The right hand of a hugging robot needs a body that carries five fingers and leads a 0.8 mm cord to each. Datum is a point 85 mm beyond the wrist's pin: x to the fingers, y up, the palm facing −z. Knuckle pins, 2 × 8 mm, lie at z = 0 at (18, 42), (50, 12), (51, −9), (42, −31) and (26, −51), with fingers pointing along 62°, 7°, −8°, −24° and −33°. Finger eyes are 3.4 mm thick; the 10 mm fingers begin 4.5 mm from the pin and close by 70°. Each takes its cord in a 3 mm bore, 4.1 mm to the palm side of the pin. The cords, each pulling up to 12.4 N, arrive at y = −5. A 2 mm cover closes the back, and the wrist's leaf lies on it with M4 screws at (−52, 2) and (−52, −12). The wrist's barrel ends at x = −77. Five a year.

Five cords enter at one point and leave at five angles. A round race in the back, between radii of 27 and 38 mm, takes them either way round in gentle bends, and a 3.6 mm channel leads from it to each knuckle. The mouths at the race are rounded where cords turn.

I mill the part from 6 mm plate of 6061-T6. The ways are 4.8 mm deep, which leaves a 1.2 mm floor on the palm side. The 48 mm hole in the middle takes 29 g off the end of the arm.

Each knuckle pin drops into a groove from the back, and the cover keeps it there, so a finger can be changed with hex keys, once its cord and elastic are untied. On the palm side, 11 mm wide notches are cut at the knuckles. Without them the finger's square shoulder would strike the rim before 70°. They also open the channels, so that the cords come out to the fingers. The channel's floor ends there, and a closed finger bends its cord by about 45° over the end. A square edge would chafe the cord, so these five edges are rounded to 0.6 mm, and they are polished before the hand is strung. The palm side presses on whoever is hugged, and square edges would dig in, so all edges of its face have a 0.5 mm chamfer. Where the 1.2 mm floor ends, that leaves 0.1 mm between chamfer and round. Five M2.5 threads take the cover and two M4 threads the wrist.

The model, in build123d:

```python
"""Right palm."""

import math
from build123d import *

def sin(angle):
    return math.sin(math.radians(angle))


def cos(angle):
    return math.cos(math.radians(angle))


LEAF_SCREWS = [(33, -7), (33, 7)]
PALM_AT = (85, 2, 5)
PALM_HOLE = 48
PALM_Z = (-1, 5)
KNUCKLES = [(18, 42, 62), (50, 12, 7), (51, -9, -8), (42, -31, -24), (26, -51, -33)]  # thumb to little finger: place and direction
PALM_HEEL = [(6, -54, 8), (-52, -25, 10), (-72, -25, 1), (-72, 15, 1), (-55, 15, 6), (-35, 35, 12), (-3, 47, 8)]
PALM_WEB, KNUCKLE_W, KNUCKLE_RIM = (36, 24, 12), 14, 3
RACE, RACE_FLOOR, CHANNEL_R, WRIST_CHANNEL_R = (27, 38), 3.8, 2, 6  # ways for the cords, and the rounds at their mouths
NOTCH_W, NOTCH_L, NOTCH_R, NOTCH_Z, PIN_GROOVE = 11, 6, 1.6, 3.2, (9.2, 2.05)
PALM_SCREWS = [(-4, 42.5), (43, 1.5), (38, -18), (26, -36), (-13, -40.5)]
FORK_W = 3.6
FINGER_PIN = 2
LIP_R, PALM_EDGE = 0.6, 0.5  # the round at the end of each channel's floor, and the chamfer on the palm face
DOWN = (Align.CENTER, Align.CENTER, Align.MAX)


def outline(corners):
    """A face through corners (x, y) or (x, y, radius)."""
    edges, ends = [], []
    for k, (x, y, *radius) in enumerate(corners):
        p = Vector(x, y)
        a, b = ((Vector(*corners[j % len(corners)][:2]) - p).normalized() for j in (k - 1, k + 1))
        r, half = sum(radius), a.get_angle(b) / 2
        ends.append((p + a * r * cos(half) / sin(half), p + b * r * cos(half) / sin(half)))
        if r:
            edges.append(Edge.make_three_point_arc(ends[-1][0], p + (a + b).normalized() * (r / sin(half) - r), ends[-1][1]))
    edges += [Edge.make_line(ends[k - 1][1], ends[k][0]) for k in range(len(ends)) if (ends[k - 1][1] - ends[k][0]).length > 1e-6]
    face = Face(Wire.combine(edges)[0])
    return face if face.normal_at().Z > 0 else -face


def drill(d, places, depth=60):
    with Locations(*places):
        Cylinder(d / 2, depth, align=DOWN, mode=Mode.SUBTRACT)


KNUCKLE_PLACES = [Pos(x, y) * Rot(0, 0, a) for x, y, a in KNUCKLES]
HEEL_SCREWS = [(x - PALM_AT[0], z - PALM_AT[2]) for x, z in LEAF_SCREWS]


def palm_outline(rim):
    """The palm, with a flat square to each finger that lies rim beyond its pin."""
    flats = [(*tuple((place * Pos(rim, s * KNUCKLE_W / 2)).position)[:2], 3.2) for place in KNUCKLE_PLACES for s in (1, -1)]
    return outline([*flats[:2], PALM_WEB, *flats[2:], *PALM_HEEL])


def cord_channels():
    """Each finger's channel from its rim to the middle of the race, and the one from the wrist, as (outer end, inner end)."""
    mid, out = sum(RACE) / 2, []
    for x, y, a in KNUCKLES:
        run = x * cos(a) + y * sin(a) - math.sqrt(mid ** 2 - (y * cos(a) - x * sin(a)) ** 2)
        out.append(((x + 5 * cos(a), y + 5 * sin(a)), (x - run * cos(a), y - run * sin(a))))
    return [*out, ((PALM_HEEL[2][0] - 2, -PALM_AT[2]), (-math.sqrt(mid ** 2 - PALM_AT[2] ** 2), -PALM_AT[2]))]


def cord_ways():
    """The race round the palm's hole with its channels, whose mouths are rounded where the cords bend."""
    with BuildSketch(mode=Mode.PRIVATE) as ways:
        Circle(RACE[1])
        for a, b in cord_channels():
            SlotCenterPoint((Vector(*a) + Vector(*b)) / 2, a, FORK_W)
        corners = [v for v in ways.vertices() if any(e.geom_type == GeomType.LINE and v in e.vertices() for e in ways.edges()) and abs(Vector(v).length - RACE[1]) < 1e-3]
        fillet([v for v in corners if v.X > -RACE[0]], CHANNEL_R)
        fillet([v for v in ways.vertices() if v.X < -RACE[0] and abs(Vector(v).length - RACE[1]) < 1e-3], WRIST_CHANNEL_R)
        Circle(RACE[0], mode=Mode.SUBTRACT)
    return ways.face()


def cord_lip(place):
    """What is cut from the end of a channel's floor, so that a closed finger bends its cord over a round."""
    x, z, r = -NOTCH_L, RACE_FLOOR, LIP_R
    with BuildPart(mode=Mode.PRIVATE) as lip:
        extrude(place * (Plane.XZ * outline([(x - r, z), (x, z, r), (x, z + r), (x + r, z - r)])), FORK_W, both=True)
        extrude(cord_ways(), PALM_Z[1], dir=(0, 0, 1), mode=Mode.INTERSECT)  # just as wide as the channel
    return lip.part


def make_left_palm():
    back, front = PALM_Z
    with BuildPart() as palm:
        extrude(Pos(0, 0, back) * palm_outline(KNUCKLE_RIM), front - back)
        extrude(Pos(0, 0, back) * cord_ways(), RACE_FLOOR - back, dir=(0, 0, 1), mode=Mode.SUBTRACT)  # the cords run round the hole, under the cover
        with BuildSketch(Plane.XY.offset(back)):
            with Locations(*KNUCKLE_PLACES):
                SlotOverall(*PIN_GROOVE, rotation=90)
        extrude(amount=FINGER_PIN, mode=Mode.SUBTRACT)
        with BuildSketch(Plane.XY.offset(NOTCH_Z)):  # room for the fingers to close
            with Locations(*KNUCKLE_PLACES):
                RectangleRounded(2 * NOTCH_L, NOTCH_W, NOTCH_R)
        extrude(amount=front, mode=Mode.SUBTRACT)
        for d, places in ((PALM_HOLE, [(0, 0)]), (2.5, PALM_SCREWS), (4, HEEL_SCREWS)):
            drill(d, [(*p, front) for p in places])
        chamfer(palm.faces().sort_by(Axis.Z)[-1].edges(), PALM_EDGE)  # this side presses on whoever is hugged
        for place in KNUCKLE_PLACES:
            add(cord_lip(place), mode=Mode.SUBTRACT)
    return palm.part


part = make_left_palm()
plane = Plane.XY

with BuildPart() as other:
    mirror(part, plane)

result = other.part
```
